- Keeps water out of the electronics well in a prosthetic knee, at IP68.
- The well's rim has a groove 2.6 mm wide and 1.5 mm deep. Its middle line is a rounded rectangle, 40.2 × 65.2 mm, with corners of 4.1 mm radius.
- A flat nylon panel closes onto the rim, face to face.
- Six M2 screws in small inserts hold the panel, three along each long side. Together they may spend 200 N on the seal, or the panel bows.
- Opened now and then for service, so nothing may stick.
- -10 to +60 °C.
- 400 a year.

With only 200 N to spend, the seal must be soft and narrow. Silicone of 30 Shore A stays soft in the cold and comes off cleanly.

The ring is 2 mm thick in a 1.5 mm groove, so closing the panel squeezes it by a quarter. The groove keeps the ring from growing longer, which stiffens it: with a shear modulus of 0.3 MPa, the squeeze takes 0.49 MPa. At a width of 1.6 mm and a length of 204 mm that is about 160 N, or 27 N a screw. Silicone of 40 Shore A, with 0.45 MPa, would take about 240 N and bow the panel, so it must not be used here. Rubber doesn't compress, it only moves aside: its section of 1.6 × 2 = 3.2 mm² has 3.9 mm² of groove to fill, so the panel still closes on the rim.

It is cut from sheet in one closed ring, without a joint that could leak. A laser does this because a band so narrow would distort under a steel-rule die, and it needs no tool.

The part in build123d (millimetres):

```python
"""Panel gasket."""

from build123d import *

WELL_HALF = 18
WELL_Z = (70, 131)
WELL_R = 2
GASKET_OFF = 2.1
GASKET_W = 1.6
GASKET_T = 2


def gasket_line(width):
    """A band round the well's mouth."""
    with BuildSketch() as band:
        for grow, mode in ((GASKET_OFF + width / 2, Mode.ADD), (GASKET_OFF - width / 2, Mode.SUBTRACT)):
            RectangleRounded(2 * (WELL_HALF + grow), WELL_Z[1] - WELL_Z[0] + 2 * grow, WELL_R + grow, mode=mode)
    return band.sketch


with BuildPart() as gasket:
    extrude(gasket_line(GASKET_W), amount=GASKET_T)

result = gasket.part
```
